The torso of a 1.45 m humanoid needs one structure that carries arms, head, battery and electronics on the waist joint. The origin is on the waist axis, at the torso's underside.

- Waist collar: 100 diameter, six M5 on a 120 circle; 160 N m peak.
- Two shoulder drives, 68 diameter, pointing outward: output faces 134 each side, 4 behind, 250 up; 64 N m peak each. Each comes with a 10 mm plate behind it, which ends 69 inboard of its face. Between the plates lies a cable cage, 57.4 diameter, with its ends in the frame; it slides in through a shoulder's bore.
- Battery, 141 deep by 112 high, 5.6 kg, entering from the left with its underside at 54. The opening must seal. The pack lies on two rails and is held through the right wall by two M5; two M3 hold its socket there.
- Electronics deck at 172.
- Neck on the roof at 328: four M4 on a 66 circle, 2 behind.
- Front and back closed by sealed covers, each on a flat rim 76 from the axis.
- Lifting points on top. Eighteen M3 threads for equipment: twelve in the roof's slopes, six in the lower corners. IP65. Room: 268 wide, between the turning shoulders. 100 a year.

Boards, drives and cables all have to be reached, so I make the frame a wide tube that is open at front and back. One casting in A356-T6 then replaces a bolted box and its leaks. Its two main cores leave through the open ends, and short slides form the shoulder bores and the battery opening.

Walls are 4 and the base 6. At the waist each M5 takes 160 / 0.06 / 6 = 440 N. Bosses of 76 around 68.1 bores run right behind the shoulder drives, so each drive is held over its length. The bosses themselves stand on the side walls, which take an arm's moment round a ring of 76.

Both rims have 1 mm of stock and are milled flat for the gaskets. The battery opening is milled too, with 0.25 around the pack and a tapered mouth for its seal. It leaves the left wall only two posts, 5.25 by 5.5 and 112 high. If the frame alone passed on the waist's 160 N m, they would take up to 160 / 0.243 / 2 = 330 N each and bend at 330 x 56 / 25 = 740 MPa, over four times what A356-T6 bears. So the covers have to brace the frame: I ask their designer that each, with its screws, takes 160 / 0.152 = 1050 N sideways, and the waist is never driven with one off. Ledges inside carry rails and deck. Ribs under the sloping roof hold four M6 threads for lifting. Four countersunk screws pass the right wall, for the battery and its socket. Through their bare clearance holes a jet would get inside, so their heads go in on liquid gasket, and the battery's two get fresh gasket each time the pack is fitted. The four M6 and eighteen M3 threads run right through to the inside as well, so each must always hold a screw, its head on liquid gasket too.

The model, in CadQuery:

```python
"""Torso frame."""

import math
import cadquery as cq

SHOULDER_FACE = 134  # output faces of the shoulder pitch drives
SHOULDER_Y, SHOULDER_Z = 4, 250
WALL = 3  # of the covers, and of the lip behind each shoulder plate
STOCK = 1  # on cast faces that are machined
LEAD = 0.5  # lead-in chamfers
SEAM = 1  # between links that turn on each other
PITCH = {3: 0.5, 4: 0.7, 5: 0.8, 6: 1}
CLEARANCE = {3: 3.4, 4: 4.5, 5: 5.5, 6: 6.6}
COUNTERBORE = {6: 11}
SINK_RIM = 1  # a countersink runs on so far above its screw's head

DRIVE_D, DRIVE_REAR = 68, -59  # depths in the shoulders count from the drives' output faces
COLLAR_BORE = 100
TORSO_HEIGHT = 328
TORSO_HALF, TORSO_DEEP, FRAME_WALL, BASE_THICK = 123, 76, 4, 6
EAVES, RIDGE_HALF = 298, 58
COVER_GAP = 2
WINDOW_GAP = 0.25
WINDOW_RIM = (3.5, 1.5)
PLATE_THICK, PITCH_BOSS = 10, DRIVE_D + 8  # a shoulder pitch drive takes its plate on the bench, and that is screwed in from the open front and back
PLATE_END = DRIVE_REAR - PLATE_THICK
CAGE_SEAT = DRIVE_D - 10
BATTERY_HALF, BATTERY_Z, BATTERY_TOP = 70.5, 54, 166
RAIL, RAIL_Y, DECK_Z, LEDGE_X = (228, 16, 8), 58, 172, 103
RAIL_Z, RAIL_BACK = BATTERY_Z - RAIL[2], RAIL_Y - RAIL[1] / 2  # the rails' seats are milled from the open front and back
HOIST_X, HOIST_Y, HOIST_Z, HOIST_RIB = 108, (-50, 62), 302.5, 294
NECK_Y = 2
COVER_SPOTS = [(78, 13), (81, 29), (62, 312)]
FRONT_SIDE_SPOTS = [(109, 76), (109, 132), (109, 202), (95, 293)]
BACK_SIDE_SPOTS = [(109, 100), (109, 186), (HOIST_X, EAVES)]
RIM_LUG = 4.5  # thick, and twice as wide
CORNER_R, CORNER_ANGLE = 14, math.radians(40)


def bar(x, z, y, r=0):
    """A block between pairs of coordinates, its edges along y rounded."""
    body = cq.Workplane("XY").box(x[1] - x[0], y[1] - y[0], z[1] - z[0], centered=False).translate((x[0], y[0], z[0]))
    return body.edges("|Y").fillet(r) if r else body


def torso(half_depth, less=0):
    side, ridge = TORSO_HALF - less, RIDGE_HALF - 0.22 * less
    base, eaves, top = less * BASE_THICK / FRAME_WALL, EAVES - 0.64 * less, TORSO_HEIGHT - less
    return (
        cq.Workplane("XZ")
        .polyline([(side, base), (side, eaves), (ridge, top), (-ridge, top), (-side, eaves), (-side, base)])
        .close()
        .extrude(half_depth, both=True)
        .edges("|Y and (not (<Z or >Z))")
        .fillet(8 - less)
        .edges("|Y and >Z")
        .fillet(12 - less)
        .edges("|Y and <Z")
        .fillet(CORNER_R - less)
    )


def turned(profile):
    """Revolves a profile of (radius, z) about z."""
    return cq.Workplane("XZ").polyline(profile).close().revolve(360, (0, 0, 0), (0, 1, 0))


def tap(d, deep):
    """What a tapped hole takes away, below its mouth at the origin."""
    r, core = d / 2, (d - PITCH[d]) / 2
    drilled = deep + 2.2 * PITCH[d]
    return turned([(0, -drilled - 0.36 * core), (core, -drilled), (core, -deep), (r, -deep), (r, 0.3), (0, 0.3)]).val()


def sink(d, grip):
    """What a countersunk clearance hole takes away."""
    r, head, deep = CLEARANCE[d] / 2, 1.12 * d, grip + 0.5
    return turned([(0, -deep), (r, -deep), (r, r - head), (head + SINK_RIM, SINK_RIM), (0, SINK_RIM)]).val()


def xz(spots):
    return [(s * x, z) for x, z in spots for s in (1, -1)]


def zx(spots):
    return [(z, s * x) for x, z in spots for s in (1, -1)]


# the outside, with the battery's window
frame = torso(TORSO_DEEP).union(
    bar(
        (TORSO_HALF - 1, TORSO_HALF + WINDOW_RIM[1]),
        (BATTERY_Z - WINDOW_RIM[0], BATTERY_TOP + WINDOW_RIM[0]),
        (-TORSO_DEEP, TORSO_DEEP),
    )
)
window = (
    bar(
        (TORSO_HALF - FRAME_WALL - 0.5, TORSO_HALF + 5),
        (BATTERY_Z - WINDOW_GAP, BATTERY_TOP + WINDOW_GAP),
        (-BATTERY_HALF - WINDOW_GAP, BATTERY_HALF + WINDOW_GAP),
    )
    .edges("|X")
    .fillet(6 + WINDOW_GAP)
)
frame = (
    frame.cut(window)
    .faces(">X")
    .edges(
        cq.selectors.BoxSelector(
            (TORSO_HALF + 1, -BATTERY_HALF - 1.5, BATTERY_Z - 2),
            (TORSO_HALF + 2, BATTERY_HALF + 1.5, BATTERY_TOP + 2),
        )
    )
    .chamfer(2 * LEAD)
)

# shoulder bosses, profiles of (depth, radius)
shoulder = cq.Workplane("XY", origin=(SHOULDER_FACE, SHOULDER_Y, SHOULDER_Z))
boss_profile = (
    cq.Sketch()
    .polygon([(-14, 0), (-14, 47), (-11.5, 47), (-8, 42.5), (-SEAM, 41.5 + SEAM / 8), (-SEAM, 0), (-14, 0)])
    .vertices(cq.selectors.NearestToPointSelector((-8, 42.5, 0)))
    .fillet(5)
)
boss = shoulder.placeSketch(boss_profile).revolve(360, (0, 0, 0), (1, 0, 0))
frame = frame.union(boss).union(boss.mirror("YZ"))

# what stays standing in the room inside, on the right
deep = TORSO_DEEP + STOCK
standing = (
    cq.Workplane("YZ", origin=(SHOULDER_FACE + PLATE_END - WALL, SHOULDER_Y, SHOULDER_Z))
    .circle(PITCH_BOSS / 2)
    .extrude(WALL - PLATE_END)
)
for top in (RAIL_Z + STOCK, DECK_Z):
    standing = standing.union(bar((LEDGE_X, 125), (top - 5, top), (-TORSO_DEEP + 2, TORSO_DEEP - 2), 1.5))
standing = standing.union(
    bar((LEDGE_X, LEDGE_X + 8), (RAIL_Z - 3, BATTERY_Z - 0.7), (-RAIL_BACK - STOCK, RAIL_BACK + STOCK), 1.5)
)
standing = standing.union(bar((HOIST_X - 6, 125), (HOIST_RIB, TORSO_HEIGHT), (-deep, deep), 2))

# cover bosses, each tied to the roof or the base by a web
for x, z in COVER_SPOTS:
    web = (z, z + 16) if z > EAVES else (z - min(z - 1, 15), z)
    standing = standing.union(bar((x - 4.5, x + 4.5), (z - 4.5, z + 4.5), (-deep, deep), 4))
    standing = standing.union(bar((x - 1.5, x + 1.5), web, (-deep, deep)))

# rim lugs, tied to the roof or to the side
for spots, y in (
    (FRONT_SIDE_SPOTS, (-deep, RIM_LUG - TORSO_DEEP)),
    (BACK_SIDE_SPOTS, (TORSO_DEEP - RIM_LUG, deep)),
):
    for x, z in spots:
        if z >= HOIST_RIB:
            continue
        if z > EAVES - 2 * RIM_LUG:
            lug = bar((x - RIM_LUG, x + RIM_LUG), (z - RIM_LUG, TORSO_HEIGHT), y, 4)
        else:
            lug = bar((x - RIM_LUG, TORSO_HALF + 2), (z - RIM_LUG, z + RIM_LUG), y, 4)
        standing = standing.union(lug)

room = torso(130, FRAME_WALL).cut(standing).cut(standing.mirror("YZ"))
frame = frame.cut(room)

# shoulder bores
bore_r = (DRIVE_D + 0.1) / 2
bore = (
    shoulder.polyline(
        [
            (PLATE_END - WALL - 1, 0),
            (PLATE_END - WALL - 1, CAGE_SEAT / 2),
            (PLATE_END, CAGE_SEAT / 2),
            (PLATE_END, bore_r),
            (-SEAM - LEAD, bore_r),
            (-SEAM + 0.1, bore_r + LEAD + 0.1),
            (-SEAM + 0.1, 0),
        ]
    )
    .close()
    .revolve(360, (0, 0, 0), (1, 0, 0))
)
frame = frame.cut(bore).cut(bore.mirror("YZ"))

# shoulder plate screws
plate_x, plate_r = SHOULDER_FACE + PLATE_END + PLATE_THICK / 2, PITCH_BOSS / 2 - 0.3
for angle in (68, 112, 248, 292):
    dy, dz = math.sin(math.radians(angle)), math.cos(math.radians(angle))
    outward = cq.Plane(
        origin=(0, SHOULDER_Y + plate_r * dy, SHOULDER_Z + plate_r * dz), xDir=(1, 0, 0), normal=(0, dy, dz)
    )
    frame = frame.cut(
        cq.Workplane(outward).pushPoints([(plate_x, 0), (-plate_x, 0)]).eachpoint(sink(4, 3.7).moved, True)
    )

# collar
collar_r = COLLAR_BORE / 2
frame = frame.cut(
    turned(
        [
            (0, -0.1),
            (collar_r + LEAD + 0.1, -0.1),
            (collar_r, LEAD),
            (collar_r, BASE_THICK + 0.5),
            (0, BASE_THICK + 0.5),
        ]
    )
)
frame = frame.cut(
    cq.Workplane("XY").polarArray(60, 30, 360, 6).circle(CLEARANCE[5] / 2).extrude(BASE_THICK + 0.5)
)

# the neck's hole and screws
neck = cq.Workplane("XY", origin=(0, NECK_Y, TORSO_HEIGHT - FRAME_WALL - 0.5))
frame = frame.cut(neck.circle(24).extrude(FRAME_WALL + 1))
frame = frame.cut(neck.polarArray(33, 45, 360, 4).circle(CLEARANCE[4] / 2).extrude(FRAME_WALL + 1))

# level seats round the hoist's threads; drill, tap and driver for the deck come through these
hoist_spots = [(s * HOIST_X, y) for s in (1, -1) for y in HOIST_Y]
hoist = cq.Workplane("XY", origin=(0, 0, HOIST_Z)).pushPoints(hoist_spots)
frame = frame.cut(hoist.circle(COUNTERBORE[6] / 2).extrude(60))
frame = frame.cut(hoist.eachpoint(tap(6, HOIST_Z - HOIST_RIB).moved, True))
frame = frame.cut(
    cq.Workplane("XY", origin=(0, 0, DECK_Z)).pushPoints(hoist_spots).eachpoint(tap(4, 5).moved, True)
)

# rail seats and screws
seat = bar((95, RAIL[0] / 2 + 4.3), (RAIL_Z, RAIL_Z + 14), (RAIL_BACK, deep), 4)
frame = frame.cut(seat.mirror("XZ", union=True).mirror("YZ", union=True))
rail_spots = [(LEDGE_X + 4, RAIL_Z + RAIL[2] / 2)]
rail_tap = tap(3, 22 - RAIL[1] + 1.5 * PITCH[3])
frame = frame.cut(
    cq.Workplane("XZ", origin=(0, -RAIL_BACK, 0)).pushPoints(xz(rail_spots)).eachpoint(rail_tap.moved, True)
)
frame = frame.cut(
    cq.Workplane("ZX", origin=(0, RAIL_BACK, 0)).pushPoints(zx(rail_spots)).eachpoint(rail_tap.moved, True)
)

# cover screws
cover_tap = tap(4, 12 - WALL - COVER_GAP + 1.5 * PITCH[4])
front = cq.Workplane("XZ", origin=(0, -TORSO_DEEP, 0))
back = cq.Workplane("ZX", origin=(0, TORSO_DEEP, 0))
frame = frame.cut(front.pushPoints(xz(COVER_SPOTS)).eachpoint(cover_tap.moved, True))
frame = frame.cut(back.pushPoints(zx(COVER_SPOTS)).eachpoint(cover_tap.moved, True))

# side screws; at the back their tips stay in the lugs, off the battery
frame = frame.cut(
    cq.Workplane("ZX", origin=(0, RIM_LUG - TORSO_DEEP, 0))
    .pushPoints(zx(FRONT_SIDE_SPOTS))
    .eachpoint(sink(3, RIM_LUG).moved, True)
)
side_tap = tap(3, 10 - FRAME_WALL - COVER_GAP + 1.5 * PITCH[3])
frame = frame.cut(back.pushPoints(zx(BACK_SIDE_SPOTS)).eachpoint(side_tap.moved, True))

# battery and socket screws, their heads and the socket's go in on liquid gasket
left = cq.Workplane("ZY", origin=(-TORSO_HALF, 0, 0))
frame = frame.cut(left.pushPoints([(100, -40), (100, 40)]).eachpoint(sink(5, FRAME_WALL).moved, True))
frame = frame.cut(left.pushPoints([(153, -58), (153, -38)]).eachpoint(sink(3, FRAME_WALL).moved, True))

# roof and sill screws
roof_rise, roof_run = TORSO_HEIGHT - EAVES, TORSO_HALF - RIDGE_HALF
slant = math.hypot(roof_rise, roof_run) / roof_run
roof_spots = [*((79, y) for y in (-57, -19, 19, 57)), (98, -26), (98, 26)]
corner_x, corner_z = math.cos(CORNER_ANGLE), -math.sin(CORNER_ANGLE)
for s in (1, -1):
    roof = cq.Plane(origin=(s * TORSO_HALF, 0, EAVES), xDir=(0, 1, 0), normal=(s * roof_rise, 0, roof_run))
    frame = frame.cut(
        cq.Workplane(roof)
        .pushPoints([(y, s * (TORSO_HALF - x) * slant) for x, y in roof_spots])
        .eachpoint(tap(3, FRAME_WALL).moved, True)
    )
    sill = cq.Plane(
        origin=(s * (TORSO_HALF - CORNER_R * (1 - corner_x)), 0, CORNER_R * (1 + corner_z)),
        xDir=(0, 1, 0),
        normal=(s * corner_x, 0, corner_z),
    )
    frame = frame.cut(
        cq.Workplane(sill).pushPoints([(-59, 0), (12, 0), (34, 0)]).eachpoint(tap(3, BASE_THICK).moved, True)
    )

result = frame
```
